A technician unlocks and pulls out a network module by this fold-out handle, which frames the cable socket when shut. In mm, x is back from the socket's face, y from the middle, z up.

- Pivot: 1.2 axle at x -1.8, z 12.1, pressed into the handle at y 5.3 to 6.78 by a 1.35 knurl.
- Fixed ears: y -6.78 to -5.45 and 3.55 to 5.2. Under them, at y -6.25 to -5.45 and 4.55 to 5.2, eyes of radius 1.3 close round the axle and run back to x 0. Open by 100°, the handle stops on the ears' ends, 1.3 from the axis.
- Slider: 1.1 slot at y -1.4 to -0.55. It moves from x -3.21 to -0.16 and resists with 9 N.
- Plug: 11.68 wide, z 2.45 to 9.05; its latch needs 6.3 below.
- Catch for the shut handle: frame lips, outer faces y ±5.85, z 1.71 to 2.36, with dimples of radius 0.75 centred at x -0.8, y ±6.47.
- Room when shut: 15 wide, x above -4.5.
- Pull: 30 N.
- 200,000 needed yearly.

The plug must pass through, so the handle is a frame: a cross bar, two legs 0.82 mm thick, and inturned feet for the finger with 6.3 mm between them for the plug's latch.

Zinc die casting makes the frame, knuckles and drive pin together. Gold flash over nickel finishes it.

The slider's two end positions fix the 1 mm pin at 2 mm from the axis. The bore is 1.25 mm, which turns with the axle and grips its knurl.

Bumps on the legs overlap the lips by 0.08 mm, so the legs must spring apart before the handle opens.

Pulled square to the open legs, 30 N on both feet acts at about 10.2 mm against a stop at 1.45 mm, giving 210 N on the lands. Each leg's root sees about 73 MPa in bending, plus twist. Pulled by one foot alone, a leg is estimated to yield from about 20 N, which is the price of the thin legs.

CAD program (CadQuery, mm):

```python
"""Bail."""

from math import acos, atan2, cos, hypot, radians, sin
import cadquery as cq

SIDES = (-1, 1)
GAP, PLAY = 0.05, 0.1
HALF = 13.55 / 2
BELLY = 11.5
FILLET = 0.3
JACK_HALF = 11.9 / 2
JACK_H = 6.8
JACK_Z = 2.45
JACK_ROOF = JACK_Z + JACK_H
LATCH_HALF = 6.3 / 2
LIP_L = 1.75
PIVOT_X = -1.8
PIVOT_Z = 12.1
EARS = ((-HALF, -5.45), (3.55, 5.2))
EYE_R, EYES = 1.3, ((-6.25, EARS[0][1]), (4.55, EARS[1][1]))
BORE_D = 1.25
KNUCKLE_R, KNUCKLES = 1.7, ((EARS[0][1] + PLAY, -3.95), (EARS[1][1] + PLAY, HALF))
CRANK_R, CRANK_Y, WEB_X, WEB_Y = 1.6, (0.8, 2.1), -2.4, -0.45
THROW, DRIVE_D, DRIVE_END, DRIVE_ANGLE = 2, 1, -1.3, 135
DRIVE_X, DRIVE_Z = PIVOT_X + THROW * cos(radians(DRIVE_ANGLE)), PIVOT_Z + THROW * sin(radians(DRIVE_ANGLE))
BAIL_FRONT, LAND_X, BAR_TOP, BAR_UNDER, SCOOP_Z, ROOT_Z = -3.6, -2.9, 10.8, 10.1, 10.6, 10.5
LEG_Y, WAIST_X, WAIST_Z, WAIST_R = JACK_HALF, -2.7, 3.5, 1.05
FOOT_X, FOOT_Z, FOOT_TOP = (-3.4, -1.85), 1.3, 2.4
BUMP_X, BUMP_R, BUMP_H = -0.8, 0.7, 0.18
BUMP_Y = LEG_Y - BUMP_H + BUMP_R


def both(half):
    return -half, half


def block(x, y, z):
    """A box between two x, two y and two z."""
    return cq.Workplane(origin=(min(x), min(y), min(z))).box(*(abs(b - a) for a, b in (x, y, z)), centered=False)


def across(points, y):
    """An outline in x and z, from one y to the other."""
    return cq.Workplane("XZ", origin=(0, max(y), 0)).polyline(points).close().extrude(abs(y[1] - y[0]))


def rod(x, z, d, y):
    """A cylinder along y."""
    return cq.Workplane("XZ", origin=(x, max(y), z)).circle(d / 2).extrude(abs(y[1] - y[0]))


def on_crank(angle):
    """A point on the crank's rim, in x and z."""
    return PIVOT_X + CRANK_R * cos(angle), PIVOT_Z + CRANK_R * sin(angle)


def on_drive(angle):
    """A point on the drive pin's rim, in x and z."""
    return DRIVE_X + DRIVE_D / 2 * cos(angle), DRIVE_Z + DRIVE_D / 2 * sin(angle)


bail = (
    cq.Workplane("XZ")
    .moveTo(0, BELLY)
    .lineTo(0, FOOT_Z)
    .lineTo(FOOT_X[0], FOOT_Z)
    .lineTo(FOOT_X[0], FOOT_TOP)
    .radiusArc((WAIST_X, WAIST_Z), -WAIST_R)
    .lineTo(BAIL_FRONT, BAR_TOP)
    .lineTo(LAND_X, BAR_TOP)
    .threePointArc((PIVOT_X, SCOOP_Z), (0, BELLY))
    .close()
    .extrude(HALF, both=True)
)
# The cross bar funnels the plug into the jack; the plug's latch passes between the feet
bail = bail.cut(
    across(
        [(BAIL_FRONT, FOOT_TOP), (0, FOOT_TOP), (0, JACK_ROOF + 0.2), (PIVOT_X, JACK_ROOF + 0.15), (BAIL_FRONT, BAR_UNDER)],
        both(LEG_Y),
    )
)
bail = (
    bail.edges()
    .filter(lambda e: e.Center().z > JACK_ROOF and abs(abs(e.Center().y) - JACK_HALF) < GAP)
    .fillet(FILLET)
)
bail = bail.cut(block((BAIL_FRONT, 0), both(LATCH_HALF), (0, FOOT_TOP)))
bail = bail.cut(block((FOOT_X[1], 0), both(LEG_Y), (0, FOOT_TOP)))
# Room for the ears' eyes
for near, far in EYES:
    bail = bail.cut(block((PIVOT_X, 0), (near - PLAY, far + PLAY), (PIVOT_Z - EYE_R - PLAY, BELLY)))

# Two pivot knuckles, and the middle one, whose hub keeps the bail from moving sideways off the far ear
for r, y in (*((KNUCKLE_R, y) for y in KNUCKLES), (CRANK_R, CRANK_Y), (EYE_R, (CRANK_Y[1], EARS[1][0] - PLAY))):
    bail = (
        bail.union(rod(PIVOT_X, PIVOT_Z, 2 * r, y))
        .union(block((PIVOT_X - r, PIVOT_X + r), y, (ROOT_Z, PIVOT_Z)))
        .union(block((PIVOT_X, 0), y, (ROOT_Z, BELLY)))
    )
# Its web rises to the crank, which carries the drive pin
# Angles at which the web's straight sides touch the two rims
belly_angle = atan2(BELLY - PIVOT_Z, -PIVOT_X) + acos(CRANK_R / hypot(PIVOT_X, BELLY - PIVOT_Z))
top_angle = radians(DRIVE_ANGLE) - acos((CRANK_R - DRIVE_D / 2) / THROW)
root_angle = (
    radians(360)
    + atan2(ROOT_Z - DRIVE_Z, WEB_X - DRIVE_X)
    - acos(DRIVE_D / 2 / hypot(WEB_X - DRIVE_X, ROOT_Z - DRIVE_Z))
)
web = (
    cq.Workplane("XZ", origin=(0, CRANK_Y[0], 0))
    .moveTo(WEB_X, ROOT_Z)
    .lineTo(0, ROOT_Z)
    .lineTo(0, BELLY)
    .lineTo(*on_crank(belly_angle))
    .threePointArc(on_crank((belly_angle + top_angle) / 2), on_crank(top_angle))
    .lineTo(*on_drive(top_angle))
    .threePointArc(on_drive((top_angle + root_angle) / 2), on_drive(root_angle))
    .close()
    .extrude(CRANK_Y[0] - WEB_Y)
)
bail = bail.union(web).union(rod(DRIVE_X, DRIVE_Z, DRIVE_D, (DRIVE_END, WEB_Y)))
# The scoop is filled under the crank and its pin
bail = bail.union(across([(LAND_X, BAR_TOP), (LAND_X, ROOT_Z), (0, ROOT_Z), (0, BELLY)], (DRIVE_END, CRANK_Y[0])))
bail = bail.cut(rod(PIVOT_X, PIVOT_Z, BORE_D, both(HALF)))

# Detent bumps: they lie slack in the lips' dimples, and spread each leg by 0.08 to leave them, at 4 N on the feet
bumps = (
    cq.Workplane("XY", origin=(0, 0, FOOT_Z))
    .pushPoints([(BUMP_X, s * BUMP_Y) for s in SIDES])
    .circle(BUMP_R)
    .extrude(FOOT_TOP - FOOT_Z)
    .intersect(block(both(LIP_L), both(LEG_Y), (FOOT_Z, FOOT_TOP)))
)
bail = bail.union(bumps)

result = bail
```
